Each planet gear of a gearbox stage turns on a fixed pin that stands out from one side of a carrier plate. The needles of its bearing run directly on the pin. Take the plate's planet-side face as zero.

- Plate: 5 mm thick, with a 7.97 mm hole right through; a flat washer lies against its far face.
- Planet: 10 mm wide, from 0.15 to 10.15 mm out. Another flat washer follows at 10.3 mm and must not be rubbed.
- Needle bearing: 8 mm long, centred in the planet; the circle under its needles is 8.022 mm. Wanted play: 0.02 to 0.03 mm.
- Load: 419 N at peak, across the pin at the planet's middle; the planet turns at 520 rpm on it.
- Grease, no service.
- 9,000 pins a year.

The pin is the bearing's inner race, so it needs a race's hardness and surface: 100Cr6, turned, hardened and ground. One diameter, 7.997 mm, serves both ends. It gives the needles 0.025 mm of play and grips the plate's hole by 0.027, so the pin is ground straight through without a step.

The length is 14.8 mm. Pressed in until it lies 0.2 under the plate's far face, it can't touch the washer there. Its free end then stands 10.0 mm out, past the needles but 0.15 inside the planet's face, so it stays clear of the other washer too.

At the plate the bending stress is 419 x 5.15 / 50 = 43 MPa, little for this steel. Both ends have 0.4 mm chamfers, to start the press fit and to let the needles slide on unharmed.

The part in build123d (millimetres):

```python
"""Second pin. Its free end lies on z = 0, and the plate's planet-side face at z = 10."""

from build123d import *

H5 = 0.003  # off a pin that needles run on, h5
EDGE = 0.5
PIN_D = (6, 8, 8)
PIN_L = (13.8, 14.8, 32.4)


def stepped(start, rows, edge=EDGE, bore=False):
    """The (r, z) line of a shaft or bore from rows of (diameter, where it ends); outer corners are chamfered."""
    way, points = (-1 if bore else 1), []
    for k, (d, end) in enumerate(rows):
        drops = [way * (d - rows[n][0]) / 2 if 0 <= n < len(rows) else 2 * edge for n in (k - 1, k + 1)]
        first, last = (max(0, min(edge, round(drop / 2, 1))) for drop in drops)
        points += [(d / 2 - way * first, start)] * (first > 0) + [(d / 2, start + first), (d / 2, end - last)]
        points += [(d / 2 - way * last, end)] * (last > 0)
        start = end
    return points


def half_section(outside, inside=None):
    """The sketch of a round piece between its outside and its bore, to revolve about Z."""
    inside = inside or [(0, outside[0][1]), (0, outside[-1][1])]
    with BuildSketch(Plane.XZ) as sketch:
        Polygon(*dict.fromkeys(outside + inside[::-1]), align=None)
    return sketch.sketch


def pin_profile(stage):
    return stepped(0, [(PIN_D[stage] - H5, PIN_L[stage])], 0.4)


outside = pin_profile(1)
inside = None

with BuildPart() as piece:
    revolve(half_section(outside, inside), Axis.Z)

result = piece.part
```
